- Front half of the gear case in a dancing toy; it closes on a rear half at the seam.
- Datum: crank axis, middle plane and seam. Heights are above the crank axis.
- Crank journal: 6 mm. At worst 20 N acts on its crank pin, 13.4 mm ahead of the seam; the rear bearing is 8.35 mm behind the seam.
- Gear pins, 2 mm, end 7 mm ahead of the seam at 11.5, 22.5 and 33 mm. Their gears' front ends lie 3.2 mm ahead, 0.8 mm behind and 0.6 mm behind the seam.
- The output gear on the crank axis is 18.8 mm across.
- Motor: can 20.1 by 15.1 by 25 mm, upright, shaft down, face at 47 mm, boss 6.15 mm. Its tabs leave forward at 69.5 mm, 4.2 mm either side. A disc capacitor, 4 mm across and 2 mm thick, is soldered between them, its middle 8.85 mm ahead of the seam. A second boss, 10 mm across and 2.3 mm high, stands on the motor's top.
- Rear half's screw posts: 14.6 mm either side at 6.5, 29.5 and 63.5 mm.
- A 2.6 mm plate slides 8 mm up and down, its back 12.1 mm ahead of the seam, guided at 14.5 and 41.5 mm.
- 200,000 a year.

The case must hold every axis to one datum, so pins, journal and motor all sit in a single ABS moulding with a 1.5 mm front wall and 1.6 mm walls round it. Inside it is 20.2 mm wide and 7.6 mm deep, which holds the motor's flats with 0.05 mm to spare and clears the output gear by 0.7 mm.

The journal runs directly in a 6.15 mm bore. With the pin's overhang the bearing sees 20 × 21.75 / 16.7 = 26 N, or 26 / (6 × 1.5) = 2.9 MPa, so no bush is needed. Three bosses of different heights stop 0.2 mm short of the gears and set them along their pins. A shelf carries the motor's face. A window lets its tabs out, and a vent lies over the can.

Two posts, 4.6 mm across, guide the sliding plate. Their 7 mm shoulders and the washer-head screws on their tips leave it 0.3 mm of play. Six ears, 2.5 mm thick, take the case screws. The mould's front half forms their front faces, so the case's outside narrows by 1° all the way from the seam to the front. If it narrowed toward the seam instead, the side wall ahead of each ear would lean out by 0.09 mm, and the mould would catch on it. At the seam the case stands 0.27 mm proud of the rear half, where it touches nothing.

The part in CadQuery (millimetres):

```python
"""Gearbox front. The crank axis is at z = 68.5, the middle plane at x = 0 and the seam at y = 0; the front is toward -y."""

import math
import cadquery as cq

BOX_WALL = 1.5
DRAFT, RIB_DRAFT = 1, 0.55
PILOT = 1.85
CLEAR = 2.5
SCREW_SEAT = 2.5
PIN_D = 2
MODULE = 0.5
SMALL_TEETH = 10
SECOND_TEETH = 32
THIRD_TEETH = 34
OUTPUT_TEETH = 36
BOX_Y, BOX_ROOM, BOX_HALF = -7, 7.6, 10.1
BOX_FACE = BOX_ROOM + BOX_WALL
CRANK_Z = 68.5
CRANK_T = 2.6
CRANK_HUB_D = 6
THIRD_Z = CRANK_Z + MODULE * (SMALL_TEETH + OUTPUT_TEETH) / 2
SECOND_Z = THIRD_Z + MODULE * (SMALL_TEETH + THIRD_TEETH) / 2
CROWN_Z = SECOND_Z + MODULE * (SMALL_TEETH + SECOND_TEETH) / 2
MOTOR_Z = CROWN_Z + 14
MOTOR_CAN = (20.1, 15.1, 25)
MOTOR_BOSS_D = 6.15
TAB_X = 4.2
TAB_Z = MOTOR_Z + MOTOR_CAN[2] - 2.5
CRANK_Y = BOX_FACE + 0.2
CROWN_SPAN, SECOND_SPAN, THIRD_SPAN = (0.6, 2.8, 4.1, 7.55), (0.8, 4.4, 6.4), (-3.2, 1.2, 3.2)  # along the pin: start, both faces of the wheel, and the crown's end
HUB_D = 4.2
GEAR_PIN_L = 16
GEAR_PIN_Y = 1
BOX_SCREWS = tuple((hand * 14.6, z) for z in (75, 98, 132) for hand in (1, -1))
YOKE_Y, YOKE_T, YOKE_POSTS, YOKE_POST_D = BOX_Y - CRANK_Y - CRANK_T - 0.2, 2.6, (83, 110), 4.6


def tan(degrees):
    return math.tan(math.radians(degrees))


def peg(z, d, start, end, draft=DRAFT):
    """A round post or hole along y, d across at start; it narrows by the draft, or widens if that is negative."""
    length = abs(end - start)
    return cq.Solid.makeCone(
        d / 2, d / 2 - length * tan(draft), length, cq.Vector(0, start, z), cq.Vector(0, end - start, 0)
    )


def case_room(y, inset=0):
    """The outline of the room at y, drawn in by inset."""
    half, high = BOX_HALF - inset, MOTOR_Z + MOTOR_CAN[2] + 0.1 - inset
    return (
        cq.Workplane("XZ", origin=(0, y, 0))
        .moveTo(-half, high)
        .lineTo(-half, CRANK_Z)
        .threePointArc((0, CRANK_Z - half), (half, CRANK_Z))
        .lineTo(half, high)
        .close()
        .val()
    )


floor, face = -BOX_ROOM, -BOX_FACE
gears = ((CROWN_Z, CROWN_SPAN), (SECOND_Z, SECOND_SPAN), (THIRD_Z, THIRD_SPAN))

# the outside narrows all the way to the front, so that the mould can leave the ears
outside = -BOX_WALL - 0.1 - BOX_ROOM * tan(DRAFT)
case = cq.Workplane(
    obj=cq.Solid.makeLoft([case_room(0, outside), case_room(face, outside + BOX_FACE * tan(DRAFT))], True)
)

# screw ears, 7.2 x 5.6 with corners of 1.5
core = cq.Workplane("XZ").rect(7.2 - 2 * 1.5, 5.6 - 2 * 1.5).val()
ear = cq.Solid.makeLoft(
    [
        core.offset2D(1.5)[0],
        core.offset2D(1.5 - SCREW_SEAT * tan(DRAFT))[0].translate(cq.Vector(0, -SCREW_SEAT, 0)),
    ],
    True,
)
for x, z in BOX_SCREWS:
    case = case.union(ear.translate(cq.Vector(x - math.copysign(0.8, x), 0, z)))

case = case.cut(cq.Solid.makeLoft([case_room(floor), case_room(1, -(BOX_ROOM + 1) * tan(DRAFT))], True))

# the motor's shelf, and bosses that set the gears along their pins
shelf_w, shelf_t, narrowing = 2 * BOX_HALF + 1, 1.5, 2 * BOX_ROOM * tan(DRAFT)
shelf = (
    cq.Workplane("XZ", origin=(0, floor, MOTOR_Z - 0.8))
    .rect(shelf_w, shelf_t)
    .workplane(offset=-BOX_ROOM)
    .rect(shelf_w - narrowing, shelf_t - narrowing)
    .loft(ruled=True)
)
case = case.union(shelf)
case = case.cut(cq.Workplane("XY", origin=(0, 0, MOTOR_Z - 2)).circle((MOTOR_BOSS_D + 0.1) / 2).extrude(3))
case = case.cut(cq.Workplane("XY", origin=(0, 0, MOTOR_Z + 20)).circle(10.2 / 2).extrude(10))

# vent over the motor's can
vent = (
    cq.Workplane("XZ", origin=(0, floor + 0.5, MOTOR_Z + 10))
    .rect(12, 13)
    .extrude(BOX_WALL + 1.5)
    .edges("|Y")
    .fillet(2)
)
case = case.cut(vent)

for z, span in gears:
    case = case.union(peg(z, HUB_D, span[0] - 0.2, floor, -DRAFT))

# window for the motor's tabs
window = (
    cq.Workplane("XZ", origin=(0, floor + 0.5, TAB_Z - 0.3))
    .rect(2 * TAB_X + 3.4, 5.2)
    .extrude(BOX_WALL + 1.5)
    .edges("|Y")
    .fillet(1)
)
case = case.cut(window)

for z in YOKE_POSTS:
    case = case.union(peg(z, 7, face, YOKE_Y - BOX_Y + 0.1))
    case = case.union(peg(z, YOKE_POST_D, face, YOKE_Y - BOX_Y - YOKE_T - 0.2, RIB_DRAFT))
    case = case.cut(peg(z, PILOT + 0.1, -15, face + 0.4, RIB_DRAFT))

for z, span in gears:
    case = case.cut(peg(z, PIN_D + 0.02, GEAR_PIN_Y - (GEAR_PIN_L / 2 + 0.2), 1, -RIB_DRAFT))

case = case.cut(cq.Workplane("XZ", origin=(0, 1, 0)).pushPoints(BOX_SCREWS).circle(CLEAR / 2).extrude(5))
case = case.cut(
    cq.Workplane("XZ", origin=(0, 0, CRANK_Z)).circle((CRANK_HUB_D + 0.15) / 2).extrude(12, both=True)
)

result = case
```
